On a microscope whose stage rises to focus, an M3 thumbscrew must end the rise before glass is crushed. This part holds that screw over the stage's rack.

Datum: middle of the front edge of a ledge on the instrument's aluminium arm; y rearward, z up.

- Ledge: x ±19, y 0 to 16.8, where the arm's wall rises. It is solid for 8 mm down only behind y = 8 and outside x = ±8.
- Rack below: x ±5, y 8 to 19; its top stops at z = -7.
- The screw points down at x = 0, y = 10, is adjustable, and is locked by a nut.
- The arm overhangs the ledge about 45 mm above it, also 38 mm wide, so tools can't come straight down.
- Load: 150 N upward on the screw, from a hand forcing the focus knob (500 N mm on a 3.25 mm radius).
- Yearly need: 20,000.

The 150 N tries to lift the middle of a plate held at its sides. I use 3 mm DC01 steel, 38 x 16.6 mm, with M2 screws at x = ±15.5, y = 12, where the ledge is solid.

Bending is 150 x 31/4 = 1,160 N mm. Beside the M3 hole 13.6 mm of width is left, with a modulus of 13.6 x 3²/6 = 20 mm³, so the stress is 57 MPa. This steel yields at 140 MPa or more. The plate's thickness gives the stop screw six threads.

The outer holes lean outward by 7°. At the overhang, 45 mm up, the drill's line has moved out by 5.2 mm to x = 20.7 and passes the arm's side. The countersinks are cut along the same lean, so that the flat heads seat all round.

The outline is blanked, the holes are drilled and tapped, and paint keeps off rust.

The model, in OpenSCAD:

```openscad
// Stop plate. The brief's datum, the middle of the ledge's front edge,
// lies here at x = 0, y = 58, z = 155; the axes point the same way.

$fn = 96;

ARM_W = 19;
ARM_FRONT = 58;
ARM_THROAT = 75;
LEDGE_Z = 155;
STOP_Y = 68;
STOP_T = 3;
CORNER_R = 1.5;

BOLT_X = 15.5;
BOLT_Y = 70;
BOLT_TILT = 7;
BOLT_D = 2.2;
BOLT_SINK = 5.1;
BOLT_DEPTH = 4.5;

TAP_D = 3;
TAP_DEPTH = 5;

eps = 0.01;

// A block with rounded upright edges.
module block(u0, u1, v0, v1, start, end, r) {
    translate([0, 0, start])
        linear_extrude(end - start)
            offset(r) offset(delta = -r)
                translate([u0, v0]) square([u1 - u0, v1 - v0]);
}

// A countersunk screw hole, down from z = 0.
module sunk_hole(d, depth, sink) {
    rotate_extrude()
        polygon([
            [0, 1], [sink / 2, 1], [sink / 2, 0],
            [d / 2, (d - sink) / 2], [d / 2, -depth], [0, -depth]
        ]);
}

difference() {
    block(-ARM_W, ARM_W, ARM_FRONT, ARM_THROAT - 0.4, LEDGE_Z, LEDGE_Z + STOP_T, CORNER_R);

    // stop bolts
    for (s = [-1, 1])
        translate([s * BOLT_X, BOLT_Y, LEDGE_Z + STOP_T])
            rotate([0, s * BOLT_TILT, 0])
                sunk_hole(BOLT_D, BOLT_DEPTH, BOLT_SINK);

    // stop tap
    translate([0, STOP_Y, LEDGE_Z + STOP_T - TAP_DEPTH])
        cylinder(d = TAP_D, h = TAP_DEPTH + eps);
}
```
